- Ties the front post to the rear post of a switchgear cabinet, at three heights on both sides. One part for all six places; 3,000 a year.
- Datum: middle of the 950 depth, the rail's middle height, the posts' inner faces.
- Posts: 50 deep at each end, with 3.7 pilot holes at ±439, 12.5 above and below.
- Fittings bear 2 inside the posts' faces and take 4.8 screws at middle height: floor 0; partition 75, 175; bar supports -200, 225; screens -250, 275; earth leads ±400. Signs swap on the other side.
- Lifting blocks: M8 bolts at ±325, ±375, middle height.
- End cover: lies 25 above the middle, screwed at ±300, 13 outward. At the foot its screws pass the rail at ±300, middle height.
- Nothing beyond the frame's side, 20 outward.
- Lifting 500 kg on two diagonal slings: 500 x 9.81 / 2 = 2.45 kN on one block.
- Indoors.

Six places with mirrored fittings call for one symmetrical rail. It is cut and folded from 2 mm galvanised sheet, which needs no further coat indoors.

The section is a channel 50 high and 22 deep. Its flanges point outward and end flush with the frame's side, so the inner face stays flat for the fittings. The upper flange carries the end cover and has its two pilot holes.

The flanges stop 4 short of each post. The web runs on as a tongue 42 high that laps the post and takes two screws. Over the last 18 before those screws the tongue carries the lift alone: 2450 x 18 / (2 x 42² / 6) = 75 MPa.

A row of 3.7 pilot holes at 25 pitch serves every fitting on either side of the cabinet. The row gives way to 9 mm holes for the lifting bolts and to 5.5 mm holes at ±300, where the end cover's lower screws pass through.

The model, in FreeCAD:

```python
"""Depth rail."""

import FreeCAD as App
import Part
from FreeCAD import Vector

WIDTH = 600
DEPTH = 950
FRAME_T = 2
MODULE = 25  # pitch of the frame's holes
POST_W, POST_D = 20, 50
POST_X = WIDTH / 2 - POST_W  # inner face of the posts
POST_ROWS = (14, 36)  # rows of holes, from the frame's face
LAP_Y = 28  # rails and walls lap the posts from here
RAIL_H = 50
LIFT_Y = 350
LIFT_BOLTS = (-25, 25)
PANEL_SCREW_X, PANEL_SCREWS = 293, (-300, 300)
FRAME_PILOT, FRAME_CLEAR = 3.7, 5.5  # for forming screws 4.8
SIDES = (-1, 1)


def spaced(number, pitch, middle=0):
    return [middle + (k - (number - 1) / 2) * pitch for k in range(number)]


def grid(us, vs):
    return [(u, v) for u in us for v in vs]


def rounded_box(x1, x2, y, z, r):
    """Box from x1 to x2, y and z to each side; its long edges at x1 are rounded."""
    box = Part.makeBox(x2 - x1, 2 * y, 2 * z, Vector(x1, -y, -z))
    edges = [e for e in box.Edges
             if abs(e.CenterOfMass.x - x1) < 1e-6 and abs(e.CenterOfMass.y) < 1e-6]
    return box.makeFillet(r, edges)


def rounds(points, d):
    """Drills through the web at the coordinates y, z."""
    return [Part.makeCylinder(d / 2, 3 * FRAME_T, Vector(-2 * FRAME_T, y, z), Vector(1, 0, 0))
            for y, z in points]


reach = DEPTH / 2 - POST_D - 4
bolts = [s * LIFT_Y + y for s in SIDES for y in LIFT_BOLTS]

# channel, bent to an inner radius of one thickness
outside = rounded_box(-FRAME_T, POST_W, reach, RAIL_H / 2, 2 * FRAME_T)
inside = rounded_box(0, POST_W + 1, reach + 1, RAIL_H / 2 - FRAME_T, FRAME_T)
rail = outside.cut(inside)

# the web runs on past the flanges and laps the posts
web_l, web_h = DEPTH - 2 * LAP_Y, RAIL_H - 4 * FRAME_T
web = Part.makeBox(FRAME_T, web_l, web_h, Vector(-FRAME_T, -web_l / 2, -web_h / 2))
rail = rail.fuse(web).removeSplitter()

holes = rounds([(y, 0) for y in spaced(33, MODULE) if y not in (*bolts, *PANEL_SCREWS)], FRAME_PILOT)
holes += rounds(grid(spaced(2, DEPTH - 2 * POST_ROWS[1]), spaced(2, MODULE)) + grid(PANEL_SCREWS, [0]), FRAME_CLEAR)
holes += rounds(grid(bolts, [0]), 9)
# panel screws, in the upper flange only
holes += [Part.makeCylinder(FRAME_PILOT / 2, RAIL_H, Vector(PANEL_SCREW_X - POST_X, y, 0))
          for y in PANEL_SCREWS]
rail = rail.cut(holes)

result = rail
Part.show(result)
```
